A rider drives a field robot with a hand pendant and needs somewhere to park it. The pendant is 44 mm wide, 30 mm deep and 120 mm tall, with its upright edges rounded to 6 mm, and weighs 160 g. Its 4 mm cord leaves from the middle of its underside, and its lowest buttons begin 49 mm above that underside. It must drop in and lift out with one hand, cord attached, and stay put over rough ground. The holder goes on the flat face of a 38.1 mm square post, which has two M4 rivet nuts one above the other, 24 mm apart, for screws with heads 2.2 mm high. Their flanges are 9 mm across and stand 1 mm proud of the face. Rain and mud must not collect in it. Yearly need is 40.

At 40 a year a mould never pays, and a cup with a slot and a tongue is awkward to fold. I have it printed in PA12 powder, which is tough enough for knocks, and dyed.

The pocket is 45 by 31 mm, half a millimetre loose all round, and 39 mm deep. That holds a third of the pendant and leaves the lowest buttons 10 mm above the rim. Side walls, front and floor are 3 mm.

A tongue 28 mm wide rises behind the cup and takes both screws, 52 and 76 mm above the cup's base, where a driver reaches them over the rim. The tongue is 3 mm thick, but the cup's back wall is 7 mm. Upright, the pendant therefore stands clear of the 2.2 mm screw heads by 1.8 mm. Its 1 mm of play in the 39 mm pocket lets it lean back over the rim, by 0.9 mm at the upper screw, and that still leaves 0.9 mm. Behind a 6 mm wall it would have only 0.8 mm upright, and would rub on the upper head when it leans.

A 12 mm slot runs down the front and through the floor to the middle. The cord slips in sideways, and rain and mud fall out the same way.

The part in CadQuery (millimetres):

```python
"""Pendant holster. A cup behind the post; y = 0 is its back."""

import cadquery as cq

CLEAR = {3: 3.4, 4: 4.5, 5: 5.5, 6: 6.6, 8: 9, 10: 11, 12: 13.5, 16: 16.3}
HOLSTER_Z = 780

HOLSTER_SCREWS = (HOLSTER_Z + 52, HOLSTER_Z + 76)
PENDANT_SIZE, HOLSTER_WALL = (44, 30, 120), 3

width, depth = (size + 1 + 2 * HOLSTER_WALL for size in PENDANT_SIZE[:2])

cup = (
    cq.Workplane("XY")
    .box(width, depth + 4, 42, centered=(True, False, False))  # the back wall is 4 thicker than the tongue, so that a leaning pendant clears the screw heads
    .edges("|Z and >Y")
    .fillet(9)
)

tongue = (
    cq.Workplane("XY")
    .box(28, HOLSTER_WALL, HOLSTER_SCREWS[1] - HOLSTER_Z + 10, centered=(True, False, False))
    .edges("|Y and >Z")
    .fillet(8)
)
screws = (
    cq.Workplane("XZ")
    .pushPoints([(0, z - HOLSTER_Z) for z in HOLSTER_SCREWS])
    .circle(CLEAR[4] / 2)
    .extrude(-HOLSTER_WALL)
)

pocket = (
    cq.Workplane("XY", origin=(0, depth / 2 + 4, HOLSTER_WALL))
    .rect(PENDANT_SIZE[0] + 1, PENDANT_SIZE[1] + 1)
    .extrude(42)
    .edges("|Z")
    .fillet(6)
)
slot = (
    cq.Workplane("XY", origin=(0, depth + 4, 0))
    .slot2D(depth + 12, 12, 90)
    .extrude(42)
)

holster = cup.union(tongue.cut(screws)).cut(pocket).cut(slot)

result = holster
```
